- Roof and end walls of a scrub deck. It keeps spray in and turns thrown dirt down into a tray.
- Datum: front brush axis, y = 0 and rearward positive; heights from the floor; x from the centre.
- Two brushes, 110 mm across, axes at y = 0 and 120, height 55.
- Side plates: inner faces at x = ±303.
- Dirt tray: y = 182 to 230, rim up to 92 high. Behind it a runner's upright, outer face at y = 233, ends 40 high.
- Eight water jets point down at y = -42, every 70 mm from x = -245 to 245. Two pipe clips stand on the roof, each with an M4 screw at x = ±52, y = -26.
- Two lifting lugs stand on the roof at x = ±72, 122 above the floor. The 30 kg deck hangs from them.
- Side brooms need the space beyond x = ±280, ahead of y = -54 and below 66.
- Water, detergent, grit. 200 a year.

One sheet can close the front, top and back, so there are no seams above the brushes. I laser-cut it from 2 mm stainless 304, fold it and weld it between the side plates. It is 606 mm wide.

The roof's underside is 120 mm up, 10 mm over the bristles. At the back a 45 degree slope, 26 mm each way, turns the sweepings down into the tray. The rear wall ends on the runner, 40 mm up, and is welded to it. The front wall goes down to 35 mm.

With half the 300 N weight at each side plate, the lugs see 150 N × 0.23 m = 35 Nm. The front wall alone, 87 × 2 mm, would carry that at 14 MPa.

Both lower front corners are cut away beyond x = ±280 and up to 66 mm, for the brooms. Eight 8 mm holes let the jets through, and two 4.5 mm holes take the clip screws.

The part in build123d (millimetres):

```python
"""Deck shroud. Here the front brush axis lies at y = 490, not at 0; x and heights are as in the brief."""

import math
from build123d import *

ADD = Mode.ADD
CUT = Mode.SUBTRACT
SIDES = (1, -1)
LEFT = (1, 0, 0)
BACK = (0, 1, 0)
UP = (0, 0, 1)
CLEAR = {3: 3.4, 4: 4.5, 5: 5.5, 6: 6.6, 8: 9, 10: 11, 22: 22.3}
HALF = 385
BROOM_Y = 285
CHEEK_X = 303
SHROUD_TOP = 122
BROOM_ROOM = (280, 436, 66)  # the deck's lower front corners are cut away outside, ahead of and under this point
TRAY_Y = 696
TRAY_W = 48
TRAY_Z = 26
TRAY_PLAY = 1
RUNNER = 16
SHROUD_T = 2
RUNNER_OUT = TRAY_W / 2 + TRAY_PLAY + SHROUD_T
SPRAY_Y = 448
JETS = range(-245, 246, 70)


def sin(a):
    return math.sin(math.radians(a))


def tan(a):
    return math.tan(math.radians(a))


def seat(x, y, z, way=UP, across=None):
    """A place whose z axis points along way."""
    return Plane((x, y, z), x_dir=across or (UP if abs(way[0]) > 0.99 else LEFT), z_dir=way).location


def on(places, seats):
    """Each of the seats on each of the places."""
    return [p * s for p in (places if isinstance(places, list) else [places]) for s in seats]


def outline(points):
    """A face from corners (x, y) or (x, y, radius)."""
    corners, edges = [], []
    for k, p in enumerate(points):
        here = Vector(*p[:2])
        a, b = ((Vector(*q[:2]) - here).normalized() for q in (points[k - 1], points[(k + 1) % len(points)]))
        r, half = p[2] if len(p) > 2 else 0, a.get_angle(b) / 2
        corners.append((here + a * (r / tan(half)), here + (a + b).normalized() * (r / sin(half) - r), here + b * (r / tan(half))) if r else (here, None, here))
    for (start, middle, end), following in zip(corners, corners[1:] + corners[:1]):
        if middle is not None:
            edges.append(Edge.make_three_point_arc(start, middle, end))
        if (following[0] - end).length > 1e-6:
            edges.append(Edge.make_line(end, following[0]))
    return Face(Wire(edges))


def oblong(x0, x1, y0, y1, r=0):
    return outline([(x0, y0, r), (x1, y0, r), (x1, y1, r), (x0, y1, r)])


def prism(face, start, end, axis="z"):
    """A sketch in (x, y), (y, z) or (x, z), extruded along the remaining axis."""
    plane, way = {"z": (Plane.XY, UP), "x": (Plane.YZ, LEFT), "y": (Plane.XZ, BACK)}[axis]
    return Solid.extrude(face.moved(Location(Vector(way) * start) * plane.location), Vector(way) * (end - start))


def pad(face, start, end, axis="z", mode=ADD, at=Location()):
    add(prism(face, start, end, axis).moved(at), mode=mode)


def drill(seats, d, depth, above=0):
    add([Solid.make_cylinder(d / 2, depth + above).moved(s * Pos(0, 0, -depth)) for s in seats], mode=CUT)


def folded(path, t, radius):
    """Section of a bent sheet that lies left of the path; a corner may name its own inside radius."""
    near, far = [], []
    for k, p in enumerate(path):
        ways = [(Vector(*b[:2]) - Vector(*a[:2])).normalized() for a, b in zip(path[max(k - 1, 0):k + 1], path[max(k, 1):k + 2])]
        normals = [Vector(-w.Y, w.X) for w in (ways[0], ways[-1])]
        q = Vector(*p[:2]) + (normals[0] + normals[1]) * (t / (1 + normals[0].dot(normals[1])))
        r = p[2] if len(p) > 2 else radius
        radii = (0, 0) if k in (0, len(path) - 1) else (r + t, r) if ways[0].cross(ways[1]).Z > 0 else (r, r + t)
        near.append((*p[:2], radii[0]))
        far.append((q.X, q.Y, radii[1]))
    return outline(near + far[::-1])


SPRAY_CLIPS = [Pos(s * 52, SPRAY_Y, SHROUD_TOP) for s in SIDES]
CLIP_BOLT = [seat(0, 16, 3)]


def clear_brooms(at=Location()):
    """Room for the side brooms' tips, as the deck swings 15 forward when it sinks."""
    x, y, z = BROOM_ROOM
    for s in SIDES:
        pad(oblong(BROOM_Y, y, 0, z), s * x, s * HALF, "x", CUT, at)


with BuildPart() as shroud:
    back, foot = TRAY_Y + RUNNER_OUT, TRAY_Z - SHROUD_T + RUNNER  # it ends on the rear runner; the slope above throws the sweepings down into the tray
    pad(folded([(back, foot), (back, SHROUD_TOP - 26), (back - 26, SHROUD_TOP), (431, SHROUD_TOP), (431, 35)], SHROUD_T, 2), -CHEEK_X, CHEEK_X, "x")
    clear_brooms()
    drill([Pos(x, SPRAY_Y, SHROUD_TOP) for x in JETS], 8, 2)
    drill(on(SPRAY_CLIPS, CLIP_BOLT), CLEAR[4], 6)

result = shroud.part
```
